In a truck's drive gearbox a bevel gear is keyed on the end of the wheel shaft. One M10 hexagon screw in the shaft's end must clamp it. Design the piece between screw head and gear.

- The gear's bore is 30 mm, with two opposite keyways 8 mm wide that reach out to 36.6 mm across.
- The shaft ends 1 mm inside the gear's face.
- The screw is tightened to 27 kN, to hold against 10.2 kN of thrust when the brake falls. Its head is 16 mm across flats and 6.4 mm high.
- A fixed cover has a recess of 50 mm diameter around it, with its floor 16 mm from the gear's face.
- It runs in oil. 150 a year.

The clamp force has to bridge a 30 mm hole, so this is a small bending plate more than a washer. It is 40 mm across, which covers the keyways and still leaves 5 mm round it in the cover's recess.

Cut it across the middle: half the force, 13.5 kN, acts on a lever of about 6.8 mm between head and gear. Over 29 x 7² / 6 mm³ that is about 390 MPa. Mild steel would dish and lose the preload, so I use 42CrMo4 as sold, 7 mm thick. More thickness would bring the head too near the cover; as it is, 16 - 7 - 6.4 leaves 2.6 mm.

The hole is 11 mm for the M10 screw. The piece is drilled and parted from bar, the second face is turned in soft jaws, and the edges get 0.3 mm chamfers.

The model, in CadQuery:

```python
"""Crown washer."""

import cadquery as cq

CLEAR = {3: 3.4, 4: 4.5, 5: 5.5, 6: 6.6, 8: 9, 10: 11, 12: 13.5, 16: 17.5}
CROWN_WASHER_D, CROWN_WASHER_T = 40, 7

inside = CLEAR[10]
outside = CROWN_WASHER_D
length = CROWN_WASHER_T

result = (
    cq.Workplane("XY")
    .circle(outside / 2)
    .circle(inside / 2)
    .extrude(length)
    .edges("%CIRCLE")
    .chamfer(0.3)
)
```
